A camera ball turns on a vertical hollow spindle on a robot's roof. Design the housing for the spindle's two bearings. Heights are from the top of the roof gasket.

- Roof: 2 mm sheet with a 46.4 mm hole and four captive M4 nuts on a 61 mm circle.
- Bearings: 20 × 32 × 7 mm. The top of the upper one is at +4 mm, where a 23 mm spindle collar rests on its inner ring. At +7 mm the spindle widens to 34 mm. A loose sleeve, 44 mm long, stands between the two outer rings and carries the upper bearing.
- A rubber lip on the spindle runs on the housing's top, out to 43 mm in diameter.
- Below, a motor plate closes the bearing bore at −54 mm, with four M3 screws on a 39 mm circle.

A branch may push the ball with 100 N at +110 mm. Rain and drips fall on it. 40 a year.

The two bearings must be in line, so one 32 mm bore takes both. It is turned from below in one chucking, 58 mm deep, and stops at a lip 2 mm thick that holds the upper bearing down at +4 mm. The lip's 29 mm opening clears the spindle's collar. The top face lies at +6 mm, 1 mm under the wide part of the spindle, and is a flat track for the rubber lip.

With the lower bearing at the very bottom, the bearings are 51 mm apart. The 100 N push then loads the upper one with 100 × 160.5/51 = 315 N, little for this size.

The body is 46 mm in diameter and slips through the roof. Its 7 mm wall has room for four M3 threads, 8 mm deep. A 74 mm flange, 6 mm thick, covers the gasket and takes four M4 screws outside the seal's track. Aluminium 6061 turns cleanly from bar, and anodising protects it.

CAD program (FreeCAD, mm):

```python
"""Pan housing."""

import FreeCAD as App
import Part
from FreeCAD import Vector
from math import cos, radians, sin

UP = Vector(0, 0, 1)
DOWN = Vector(0, 0, -1)
CLEAR = {2.5: 2.9, 3: 3.4, 4: 4.5, 5: 5.5, 6: 6.6, 8: 9, 10: 11}
pan_flange_d = 74
pan_flange_t = 6
pan_body_d = 46
pan_body_l = 54
pan_bore = 29
pan_fix_r = 30.5
pan_plate_r = 19.5
pan_bearing_d = 32
pan_seat_z = 4
pan_thread_l = 8


def ring(radius, count, start=0):
    return [(radius * cos(radians(start + 360 * k / count)), radius * sin(radians(start + 360 * k / count))) for k in range(count)]


def holes(places, d, depth, way):
    """Cylinders that run from the places into the work."""
    return [Part.makeCylinder(d / 2, depth, place, way) for place in places]


def turned(profile):
    """Revolves (radius, z) corners about z."""
    points = [Vector(r, 0, z) for r, z in profile]
    face = Part.Face(Part.makePolygon(points + points[:1]))
    return face.revolve(Vector(0, 0, 0), Vector(0, 0, 1), 360)


housing_outside = [(pan_body_d / 2 - 0.5, -pan_body_l), (pan_body_d / 2, 0.5 - pan_body_l), (pan_body_d / 2, 0), (pan_flange_d / 2, 0),
                   (pan_flange_d / 2, pan_flange_t - 1), (pan_flange_d / 2 - 1, pan_flange_t)]
housing_inside = [(pan_bore / 2, pan_flange_t), (pan_bore / 2, pan_seat_z), (pan_bearing_d / 2, pan_seat_z),
                  (pan_bearing_d / 2, 0.5 - pan_body_l), (pan_bearing_d / 2 + 0.5, -pan_body_l)]

part = turned(housing_outside + housing_inside)
part = part.cut(holes([Vector(x, y, pan_flange_t) for x, y in ring(pan_fix_r, 4, 45)], CLEAR[4], pan_flange_t, DOWN))
part = part.cut(holes([Vector(x, y, -pan_body_l) for x, y in ring(pan_plate_r, 4, 45)], 3, pan_thread_l, UP))

result = part
Part.show(result)
```
